Shaft of the undriven pulley in a 610 mm belt conveyor.

- Datum: the conveyor's middle; the shaft is the same to both sides.
- It turns in two flanged ball bearings of 20 mm bore. Their inner rings reach from 322.3 to 353.3 mm, and grub screws in them grip the shaft.
- Two discs welded to the pulley's drum sit on it from 293 to 305 mm. They are bored 25.06 mm and are welded to the shaft too.
- The bearings must also keep the shaft from moving endways.
- The tensioned belt pulls on the drum with up to 1,000 N.
- No torque is taken off; 80 a year.

Bright S235 bar of 25 mm slides into the discs as sold, so only the ends need a lathe. S235 also welds to the discs without trouble.

Each journal is turned to 19.98 mm, a sliding fit in the 20 mm rings. It starts with a shoulder at 322.3 mm. The two shoulders stand against the inner rings and locate the shaft endways. It ends at 355 mm, 1.7 mm past the ring, so the grub screws bear on full metal; the whole shaft is 710 mm long.

Each side carries 500 N. From the bearing's middle to the shoulder is 15.5 mm: 7.8 Nm, or 10 MPa in the 20 mm section. At the disc's middle, 39 mm in, the 25 mm section sees 13 MPa. So one plain bar running right through is ample, and it keeps both journals in line.

CAD program (FreeCAD, mm):

```python
"""Wide tail shaft."""

import FreeCAD as App
import Part
from FreeCAD import Vector

BELT = 610
JOURNAL = 20
BELT_GAP = 5
PULLEY_SHAFT = 25
END_PLATE_T = 10
FLANGE_UNIT_INSERT = 2.3  # UCFL204


def turned(profile):
    """A profile of (radius, z) turned about z."""
    points = [Vector(r, 0, z) for r, z in profile]
    face = Part.Face(Part.makePolygon(points + points[:1]))
    return face.revolve(Vector(0, 0, 0), Vector(0, 0, 1), 360)


DRUM_GAP = 3
TAIL_JOURNAL = DRUM_GAP + END_PLATE_T + 35

half = BELT / 2 + BELT_GAP
drum_end = half - DRUM_GAP

shoulder, r = half + END_PLATE_T + FLANGE_UNIT_INSERT, JOURNAL / 2 - 0.01
top = drum_end + TAIL_JOURNAL
journal = [
    (PULLEY_SHAFT / 2, shoulder - 0.5),
    (PULLEY_SHAFT / 2 - 0.5, shoulder),
    (r, shoulder),
    (r, top - 1),
    (r - 1, top),
    (0, top),
]

result = turned([(x, -z) for x, z in journal[::-1]] + journal)
Part.show(result)
```
